- This part is the threaded fixing point for a live copper bar, buried in the tip of a cast epoxy bracket at 36 kV.
- All depths run from its exposed face, which stands 0.5 mm above the epoxy.
- Bar: 40 x 10 mm with a 9 mm hole, up to 90 °C, clamped on the face. It takes no current from this part.
- Bolt: M8, entering 10 to 13 mm, tightened to 12 Nm. The part must neither turn nor pull out.
- Epoxy: from 5 mm deep it is a boss 31 mm in diameter, ending in a dome 34.5 mm deep. Keep at least 5 mm of it over the metal.
- Worst load: 4 kN, sideways or pushing into the epoxy.
- The epoxy is cast round the part under pressure, with a pin screwed in the thread. It must not get into the thread or trap air.
- Yearly need: 3,000.

Clamping, grip in the epoxy and a low electric field shape this part. It is turned from free-cutting brass bar, which cuts clean threads, and left unplated so that the epoxy bonds to it.

The 22 mm collar takes the clamping force on metal. It also spreads a 4 kN push over 276 mm² round the waist, at 14 MPa. Its rim has a 1 mm radius because it is live, and it flares smoothly into an 11.5 mm waist with no notch to trap air.

The waist is knurled against turning; collar and head screen the knurl's sharp points. The 14 mm head holds against pulling out, and its domed end follows the boss with 8.5 mm of epoxy all round.

The M8 thread is 16 mm deep, 3 mm more than the bolt needs. The hole is drilled to 20 mm for the tap and stays blind, with nearly 5 mm of brass behind the drill point, so no epoxy gets in from behind.

The part in FreeCAD (millimetres):

```python
"""Tip insert. Live: its wide face takes the conductor's clamping force."""

from math import radians, sin, tan

import FreeCAD as App
import Part
from FreeCAD import Vector


class Insert:
    def __init__(self, thread, pitch, thread_depth, drill_depth, knurled, corners):
        self.thread = thread
        self.pitch = pitch
        self.thread_depth = thread_depth
        self.drill_depth = drill_depth
        self.knurled = knurled
        self.corners = corners


TIP_INSERT = Insert(thread=8, pitch=1.25, thread_depth=16, drill_depth=20, knurled=2, corners=[
    (22, 0, 1), (22, 1.5, 1),  # collar, with a round rim because it is live
    (11.5, 8, 5), (11.5, 15.5, 4),  # waist, where collar and head screen the diamond knurl, which is drawn smooth
    (14, 17.5, 4), (14, 26, 7)])  # domed head
CHAMFER, DRILL_POINT = 0.3, 140


def slope(angle):
    return tan(radians(angle))


def tap_drill(size):
    return round(size.thread - size.pitch, 1)


def rounded(*corners):
    """A face from its corners, anticlockwise: (x, z) if sharp, (x, z, radius) if round."""
    points = [Vector(corner[0], 0, corner[1]) for corner in corners]
    blends = []  # start, middle and end of the arc at each corner
    for i, (point, corner) in enumerate(zip(points, corners)):
        if len(corner) < 3:
            blends.append((point, point, point))
            continue
        radius = corner[2]
        back = (points[i - 1] - point).normalize()
        ahead = (points[(i + 1) % len(points)] - point).normalize()
        half = back.getAngle(ahead) / 2
        reach = radius / tan(half)
        inward = (back + ahead).normalize()
        blends.append((point + back * reach,
                       point + inward * (radius / sin(half) - radius),
                       point + ahead * reach))

    edges = []
    for i, (start, middle, end) in enumerate(blends):
        previous = blends[i - 1][2]
        if previous.distanceToPoint(start) > 1e-6:  # two blends may meet without a line between
            edges.append(Part.LineSegment(previous, start).toShape())
        if len(corners[i]) == 3:
            edges.append(Part.Arc(start, middle, end).toShape())
    return Part.Face(Part.Wire(edges))


def insert_profile(size):
    """Half the outside of an insert."""
    corners = [(d / 2, -depth, radius) for d, depth, radius in reversed(size.corners)]
    return rounded((0, 0), (0, corners[0][1]), *corners)


def insert_blank(size):
    """An insert before it is drilled, which is also the room that it takes in the resin."""
    return insert_profile(size).revolve(Vector(0, 0, 0), Vector(0, 0, 1), 360)


size = TIP_INSERT

major, core = size.thread / 2, tap_drill(size) / 2
bore_points = [(0, 0), (0, -size.drill_depth - core / slope(DRILL_POINT / 2)), (core, -size.drill_depth),
               (core, -size.thread_depth), (major, -size.thread_depth), (major, -CHAMFER), (major + CHAMFER, 0), (0, 0)]
bore_profile = Part.Face(Part.makePolygon([Vector(x, 0, z) for x, z in bore_points]))
bore = bore_profile.revolve(Vector(0, 0, 0), Vector(0, 0, 1), 360)

result = insert_blank(size).cut(bore)
Part.show(result)
```
